- The gripper's half of a robot tool changer, 200 mm across, at most 30 mm thick and light; 600 a year.
- Datum: mating face and axis. Angles run anticlockwise from one port, seen from the gripper.
- It seats on a collar 140 mm across, whose flat top reaches 4.7 mm past the face. The lock ring round the collar lies 0.3 mm off the face.
- A 4 mm key pin, pressed in at 54.5 mm radius and 165°, stands 2.5 mm past the face and enters a hole in the collar, so that the gripper docks one way only.
- Six steel pins at 84 mm radius, from 45°: feet 20.03 mm across and 8.7 mm high, pressed in. An M6 screw through each enters 10 mm beyond a 9 mm deep seat. Per pin: 2,515 N pull, and 2,381 N shear on three.
- Twelve air spigots at 43.3 mm radius, from 0°, 16.85 mm across, reach 13.4 mm deep. Their O-rings, 17.5 mm across when free, seal between 6.7 and 9.3 mm and want 0.25 mm of squeeze.
- Each line leaves by a G1/4 port on the rim, at 6 bar.
- The rim also has a flat at 225° for an optional signal module, with two M3 and two 3 mm pin holes, and one at 165° for an optional lock switch.
- Gripper side: 63 mm centring, 6 mm deep; six M10 on 178 mm and six M8 on 122 mm, both from 15°; 6 mm dowel at 66 mm radius, 345°; a spare M4 at 41 mm radius, 315°. No pin screw may break through.

With 24 threaded holes for ports, pins and small grippers, plus twelve sealing sockets, this is a machined plate at 600 a year: 6061-T6, turned from a slug, milled from both sides, indexed for its ports and hard anodised.

A 140.6 mm recess takes the collar. Only a land outside 61 mm radius touches it, at 4.7 mm depth; the middle lies 0.3 mm deeper.

The sockets are 17 mm, which squeezes the cord by 0.25 mm, with a 15° lead that opens to 18 mm so that the free O-ring enters. The air drillings are 6 mm and lie 15 mm deep, though the ports are centred at 12.5 mm. On the port's axis a drilling would come within 0.2 mm of the seal's groove; here it keeps 2.7 mm.

The pin seats are 20 mm and 9 mm deep, so their walls take the bending from shear. The screw holes end 22.2 mm deep before the drill point, and the 25 mm plate stays closed behind them.

The part in CadQuery (millimetres):

```python
"""Tool plate. Its mating face lies on z = 0, and the tool is bolted to its top."""

import math
import cadquery as cq


class Thread:
    def __init__(self, d, pitch, core):
        self.d, self.pitch, self.core = d, pitch, core


M3 = Thread(3, 0.5, 2.5)
M4 = Thread(4, 0.7, 3.3)
M6, M8, M10 = Thread(6, 1, 5), Thread(8, 1.25, 6.8), Thread(10, 1.5, 8.5)
G14 = Thread(13.157, 1.337, 11.8)  # pipe thread G1/4, ISO 228
DRILL_POINT, JIG_POINT = 140, 118  # carbide drills, and twist drills
EDGE = 0.5  # chamfer on turned edges
MOUTH = 0.4  # chamfer on holes
REAM_STOCK, REAM_SHORT = 0.2, 0.6
PRESS = 0.02  # a dowel's seat is reamed this much under, and the dowel is pressed to height under a gauge sleeve
OUTER_D = 200
PLATE_T = 25
BORE_D = 50
CENTRING_D, CENTRING_DEPTH = 63, 6  # centring recess 63 H7, as on ISO 9409-1-100; the bolt circle is the changer's own
FIXINGS, FIXING_R, FIXING_ANGLE = 6, 89, 15
FIXING_CBORE_D, FIXING_CBORE_DEPTH = 14.5, 9  # takes an ISO 4762 M8 head, class 8.8 at 20 N m
FIXING_LAND = 2.5  # the M10 thread ends this far under the M8 head, which so has a whole seat
FIXING_THREAD = PLATE_T - FIXING_CBORE_DEPTH - FIXING_LAND
DOWEL_D, DOWEL_R, DOWEL_ANGLE = 6, 66, 345
DOWEL_DEPTH = 9
FLAT_R, FLAT_EDGE = 99, 0.3
MODULE_ANGLE = 225
MODULE_SCREW_PITCH, MODULE_SCREW_DROP = 16, 10.5  # signal module's seat; the drops are heights above the mating face
MODULE_PIN_PITCH, MODULE_PIN_DROP, MODULE_PIN_D = 20, 4.5, 3
MODULE_THREAD, MODULE_HOLE = 4.5, 6
SWITCH_ANGLE = 165
LINES, LINE_R = 12, 43.3
PORT_THREAD, PORT_HOLE = 11, 14
DUCT_D, DUCT_END_R = 6, 44
RISER_D, RISER_PAST = 7, 3.5  # axial hole, and how far it runs past the duct's axis
TOOL_PORT_Z, TOOL_DUCT_Z = 12.5, 15
SPOT_FACE_D, SPOT_FACE_R = 22, 99.2
PINS, PIN_R, PIN_ANGLE = 6, 84, 45
PIN_SEAT_D, PIN_SEAT_DEPTH = 20, 9  # H7
PIN_SCREW_THREAD, PIN_SCREW_HOLE = 11.6, 13.2
COLLAR_D = 140
COLLAR_LIP = 5
COLLAR_HOLE_R = 54.5
KEY_ANGLE = 165  # the key pin's place; it lets the tool dock one way only
SOCKET_D, SOCKET_DEPTH, SOCKET_LEAD, SOCKET_LEAD_ANGLE = 17, 9.3, 1.8, 15
FACE_GAP = 0.3  # the plate sits on the collar by a land in its recess, and its face stands clear of the ring
LAND_BORE_D, LAND_DEPTH = 122, COLLAR_LIP - FACE_GAP
RECESS_D, RECESS_DEPTH = COLLAR_D + 0.6, LAND_DEPTH + 0.3
CENTRING_CONE = 4
INNER_R = 61
INNER_THREAD, INNER_HOLE = 12, 15.5
KEY_PIN_D = 4
KEY_PIN_HOLE = 11
SPARE_R, SPARE_ANGLE, SPARE_CBORE_D, SPARE_CBORE_DEPTH = 41, 315, 8, 4.2
SPARE_THREAD, SPARE_HOLE = 6.2, 7.5


def polar(r, angle):
    return r * math.cos(math.radians(angle)), r * math.sin(math.radians(angle))


def rim(angle, r, z):
    """A place on the rim: its Z points outward, and its X along the changer's axis."""
    return cq.Location(cq.Plane(origin=(*polar(r, angle), z), xDir=(0, 0, 1), normal=(*polar(1, angle), 0)))


def above(z):
    return cq.Location((0, 0, z))


def below(z):
    """The level z, for features that enter from the underside."""
    return cq.Location((0, 0, z), (1, 0, 0), 180)


def circle_of(level, r, angles):
    return [cq.Location((*polar(r, a), 0)) * level for a in angles]


def spaced(count, first=0):
    return [first + k * 360 / count for k in range(count)]


def turned(points):
    """The half section through (radius, z) points, revolved about Z."""
    return cq.Workplane("XZ").polyline(points).close().revolve(360, (0, 0, 0), (0, 1, 0))


def hole(d, depth, mouth=MOUTH, flat=False, tip=DRILL_POINT):
    """A hole with a chamfered mouth, down from the origin; it ends flat or in the drill's point."""
    r = d / 2
    end = depth if flat else depth + r / math.tan(math.radians(tip / 2))
    entry = [(r + mouth, 0), (r, -mouth)] if mouth else [(r, 0)]
    wall = [(r, -depth), (0, -end)]
    return turned([(0, 0), *entry, *wall])


def tapped(thread, length, depth, mouth=MOUTH, tip=DRILL_POINT):
    """A blind tapped hole."""
    return hole(thread.d, length, mouth, flat=True).union(hole(thread.core, depth, 0, tip=tip))


def pilot_drill(d):
    return round(d - REAM_STOCK, 1)


def reamed(d, depth, mouth=MOUTH):
    """A blind reamed hole."""
    return hole(d, depth - REAM_SHORT, mouth, flat=True).union(hole(pilot_drill(d), depth, 0))


def cut_at(body, places, tool):
    """The body with the tool's shape cut away at each place."""
    return body.pushPoints(places).cutEach(lambda place: tool.val().moved(place), True)


def module_places(face_z, inward):
    """Places of the two screws and the two pins of a signal module, on its flat."""
    screws = [rim(MODULE_ANGLE, FLAT_R, face_z + inward * MODULE_SCREW_DROP) * cq.Location((0, side * MODULE_SCREW_PITCH / 2, 0)) for side in (-1, 1)]
    pins = [rim(MODULE_ANGLE, FLAT_R, face_z + inward * MODULE_PIN_DROP) * cq.Location((0, side * MODULE_PIN_PITCH / 2, 0)) for side in (-1, 1)]
    return screws, pins


def module_seat(body, face_z, inward):
    body = flats(body, [MODULE_ANGLE])
    screws, pins = module_places(face_z, inward)
    body = cut_at(body, screws, tapped(M3, MODULE_THREAD, MODULE_HOLE, 0, JIG_POINT))
    return cut_at(body, pins, hole(MODULE_PIN_D, MODULE_HOLE, 0, tip=JIG_POINT))


def fixing_holes(body, mating_face, back):
    """M10 from the back, or an M8 cap screw through the thread's core from the mating face."""
    angles = spaced(FIXINGS, FIXING_ANGLE)
    seat = mating_face * above(-FIXING_CBORE_DEPTH)
    body = cut_at(body, circle_of(mating_face, FIXING_R, angles), hole(FIXING_CBORE_D, FIXING_CBORE_DEPTH, flat=True))
    body = cut_at(body, circle_of(seat, FIXING_R, angles), hole(M10.core, PLATE_T, flat=True))
    return cut_at(body, circle_of(back, FIXING_R, angles), hole(M10.d, FIXING_THREAD, flat=True))


def flats(body, angles, r=FLAT_R):
    """Flats on the rim, with both edges broken."""
    inner, outer = r - FLAT_EDGE, OUTER_D / 2 + 1
    cutter = (
        cq.Workplane("XZ")
        .polyline([(inner, 0), (outer, 0), (outer, PLATE_T), (inner, PLATE_T), (r, PLATE_T - FLAT_EDGE), (r, FLAT_EDGE)])
        .close()
        .extrude(OUTER_D / 10, both=True)
    )
    for angle in angles:
        body = body.cut(cutter.rotate((0, 0, 0), (0, 0, 1), angle))
    return body


SOCKET_MOUTH_D = SOCKET_D + 2 * SOCKET_LEAD * math.tan(math.radians(SOCKET_LEAD_ANGLE))

outer, bore, centring, recess = OUTER_D / 2, BORE_D / 2, CENTRING_D / 2, RECESS_D / 2
step, land = PLATE_T - CENTRING_DEPTH, LAND_BORE_D / 2
blank = turned([
    (recess + EDGE, 0), (outer - EDGE, 0), (outer, EDGE), (outer, PLATE_T - EDGE), (outer - EDGE, PLATE_T),
    (centring + EDGE, PLATE_T), (centring, PLATE_T - EDGE), (centring, step), (bore, step - CENTRING_CONE),
    (bore, RECESS_DEPTH + EDGE), (bore + EDGE, RECESS_DEPTH), (land - EDGE, RECESS_DEPTH), (land, LAND_DEPTH),
    (recess, LAND_DEPTH), (recess, EDGE)])
plate = cq.Workplane(obj=blank.val())

# Air lines
ports = [rim(a, SPOT_FACE_R, TOOL_PORT_Z) for a in spaced(LINES)]
plate = cut_at(plate, ports, cq.Workplane("XY").circle(SPOT_FACE_D / 2).extrude(outer - FLAT_R))
plate = cut_at(plate, ports, tapped(G14, PORT_THREAD, PORT_HOLE))
ducts = [rim(a, SPOT_FACE_R, TOOL_DUCT_Z) for a in spaced(LINES)]
plate = cut_at(plate, ducts, hole(DUCT_D, SPOT_FACE_R - DUCT_END_R, 0))
sockets = circle_of(below(RECESS_DEPTH), LINE_R, spaced(LINES))
socket = turned([
    (0, 0), (SOCKET_MOUTH_D / 2, 0), (SOCKET_D / 2, -SOCKET_LEAD), (SOCKET_D / 2, -SOCKET_DEPTH), (0, -SOCKET_DEPTH)])
plate = cut_at(plate, sockets, socket)
plate = cut_at(plate, sockets, hole(RISER_D, TOOL_DUCT_Z - RECESS_DEPTH + RISER_PAST, 0))

# Seats of the lock pins and the key pin
pin_angles = spaced(PINS, PIN_ANGLE)
plate = cut_at(plate, circle_of(below(0), PIN_R, pin_angles), hole(PIN_SEAT_D, PIN_SEAT_DEPTH, flat=True))
plate = cut_at(plate, circle_of(below(PIN_SEAT_DEPTH), PIN_R, pin_angles), tapped(M6, PIN_SCREW_THREAD, PIN_SCREW_HOLE))
plate = cut_at(plate, circle_of(below(RECESS_DEPTH), COLLAR_HOLE_R, [KEY_ANGLE]), reamed(KEY_PIN_D - PRESS, KEY_PIN_HOLE))

# Fixing of the tool
plate = fixing_holes(plate, below(0), above(PLATE_T))
plate = cut_at(plate, circle_of(above(PLATE_T), INNER_R, spaced(FIXINGS, FIXING_ANGLE)), tapped(M8, INNER_THREAD, INNER_HOLE))
plate = cut_at(plate, circle_of(above(PLATE_T), DOWEL_R, [DOWEL_ANGLE]), reamed(DOWEL_D, DOWEL_DEPTH))
spare = circle_of(above(PLATE_T), SPARE_R, [SPARE_ANGLE])
plate = cut_at(plate, spare, hole(SPARE_CBORE_D, SPARE_CBORE_DEPTH, flat=True))
plate = cut_at(plate, spare, tapped(M4, SPARE_CBORE_DEPTH + SPARE_THREAD, SPARE_CBORE_DEPTH + SPARE_HOLE, 0))
plate = module_seat(plate, 0, 1)
plate = flats(plate, [SWITCH_ANGLE])

result = plate
```
